- Compound gear in a servo, free on a hardened 1.2 pin. Heights from its underside, mm.
- Driven at 6.3 centres by a steel pinion up to height 1.35: 8 teeth, module 0.3, pressure angle 22.5°, thickness 0.53, tip 3.15, root 1.8. Ratio 4.
- Drives, on that same neighbouring axis, a steel wheel at height 5.3 to 7.4: 24 teeth, module 0.4, 20°, thickness 0.335, tip 10.05, root 8.31. Ratio 24:7.
- Between them on that axis turns a pinion 5.64 across.
- A fixed hood stands inside it: 4.4 across to height 1.6, then 2.8 across to height 3.2. The gear rests on its top, where the pin emerges.
- Another wheel turns 0.25 below; the ceiling is at 7.65.
- Stall torque 57 mN m; up to 625 rpm; greased.
- 100,000 a year.

Both neighbours are steel, so this gear is nylon, and PA6-GF30 has the strength for its small pinion. At stall that carries 57 mN m / 1.32 mm base radius = 43 N. Its 7 teeth are 0.97 mm thick against the steel's 0.335 mm.

The hood forces a bell shape. The bell is 6.4 mm outside and 4.8 mm inside at its mouth, which clears the hood by about 0.2 mm and the neighbouring pinion by 6.3 - 2.82 - 3.2 = 0.28 mm. A 4.3 mm stem lifts the pinion to its wheel.

Above the hood, the bore runs 4.15 mm along the pin, long enough to hold the gear upright. It is 1.23 mm, for 0.03 mm of play as moulded.

The piece is injection moulded. Its three gates lie in a recess 7 mm across and 0.4 mm deep, so their stubs pass the wheel below. Rounded corners join bell, wheel and stem.

CAD program (CadQuery, mm):

```python
"""Second gear."""

from math import acos, atan2, cos, hypot, pi, radians, sin, sqrt, tan
import cadquery as cq

DRAFT = 0.6
MOULDED_RUNNING = 0.03
END_PLAY, PASSING = 0.15, 0.1  # along a gear's axis; left beside a gear that has floated up
GAP = END_PLAY + PASSING
ROOT_R = 0.25
SMALL_LEAD_IN = 0.15
DECK_Z, DECK_T = 15.0, 0.8
DECK_TOP = DECK_Z + DECK_T
HOOD_BOSS_TOP = 20.2
THRUST_H = 0.15
SOCKET_Z = 24.65  # underside of the pin sockets and the bearing seat in the top shell
SECOND_WHEEL = (0.3, 32, 22.5, 0.655, 10.63, 9.29)
SECOND_PINION = (0.4, 7, 20, 0.97, 4.15, 2.41)
PIN_D = 1.2
SECOND_BORE = PIN_D + MOULDED_RUNNING
FIRST_Z, FIRST_FACE = DECK_TOP + THRUST_H, 0.8
SECOND_Z, SECOND_FACE = FIRST_Z + FIRST_FACE + GAP, 1.1
BELL_D, BELL_BORE, BELL_H, STEM_D = 6.4, 4.8, 4.1, 4.3
THIRD_Z = SECOND_Z + SECOND_FACE + GAP
THIRD_PINION_H = 3.95
GEAR_TOP = SOCKET_Z - END_PLAY
GATE_STUB = 0.5  # the plastic gears' gates are sunk, so that a stub of this height passes what lies below
SECOND_SINK_D, SECOND_SINK = 7.0, GATE_STUB - PASSING


def level(z):
    return cq.Workplane("XY", origin=(0, 0, z))


def polar(r, angle):
    return r * cos(angle), r * sin(angle)


def rims(part, *circles):
    """The round edges about the axis, each given by its height z and diameter d."""
    return part.edges("%CIRCLE").filter(
        lambda e: any(
            abs(e.radius() - d / 2) < 0.01 and (e.Center() - cq.Vector(0, 0, z)).Length < 0.01 for z, d in circles
        )
    )


def teeth(gear, z, tooth_at=None, gap_at=None):
    """An involute spur gear's outline at height z, with fully rounded roots and a tooth or a gap at the given angle."""
    module, count, angle, thickness, tip_d, root_d = gear
    pressure, pitch, reference = radians(angle), 2 * pi / count, module * count
    base, tip, root = reference / 2 * cos(pressure), tip_d / 2, root_d / 2
    involute = lambda a: tan(a) - a
    roll = lambda r: sqrt(max(r ** 2 - base ** 2, 0))
    half = lambda r: thickness / reference + involute(pressure) - involute(atan2(roll(r), base))
    # the root's round touches both flanks, which are radial below the base circle
    gap, centre = pitch / 2 - half(base), tip
    for _ in range(60):
        centre = root + (centre * sin(gap) if centre * cos(gap) < base else base * (gap + involute(acos(base / centre))))
    foot = hypot(base, max(roll(centre) - (centre - root), 0))
    radii = [hypot(base, roll(foot) + (roll(tip) - roll(foot)) * f) for f in (0, 0.25, 0.45, 0.65, 0.85, 1)]
    first = radians(tooth_at) if gap_at is None else radians(gap_at) + pitch / 2
    outline = level(z).moveTo(*polar(radii[0], first - half(radii[0])))
    for k in range(count):
        a = first + k * pitch
        outline = (
            outline
            .spline([polar(r, a - half(r)) for r in radii[1:]], includeCurrent=True)
            .threePointArc(polar(tip, a), polar(tip, a + half(tip)))
            .spline([polar(r, a + half(r)) for r in radii[-2::-1]], includeCurrent=True)
            .threePointArc(polar(root, a + pitch / 2), polar(foot, a + pitch - half(foot)))
        )
    return outline.close()


height, hollow = GEAR_TOP - SECOND_Z, HOOD_BOSS_TOP - SECOND_Z
stem_top = THIRD_Z + THIRD_PINION_H - GAP - SECOND_Z

gear = teeth(SECOND_WHEEL, 0, gap_at=0).extrude(SECOND_FACE)

# the bell stands over the hood, and the stem lifts the pinion to the third wheel
bell = (
    level(SECOND_FACE)
    .circle(BELL_D / 2)
    .extrude(BELL_H - SECOND_FACE, taper=DRAFT)
    .faces(">Z").edges().fillet(2 * ROOT_R)
)
stem = level(BELL_H).circle(STEM_D / 2).extrude(stem_top - BELL_H)
gear = gear.union(bell).union(stem)
gear = rims(gear, (SECOND_FACE, BELL_D), (BELL_H, STEM_D)).fillet(ROOT_R)

bell_bore = level(0).circle(BELL_BORE / 2).extrude(hollow, taper=DRAFT).faces(">Z").edges().fillet(ROOT_R)
sink = level(0).circle(SECOND_SINK_D / 2).extrude(SECOND_SINK).faces(">Z").edges().fillet(ROOT_R / 2)
gear = gear.cut(bell_bore).cut(sink)

gear = gear.union(teeth(SECOND_PINION, stem_top, tooth_at=0).extrude(height - stem_top))
gear = gear.cut(level(0).circle(SECOND_BORE / 2).extrude(height))
gear = rims(gear, (hollow, SECOND_BORE)).chamfer(SMALL_LEAD_IN)

result = gear
```
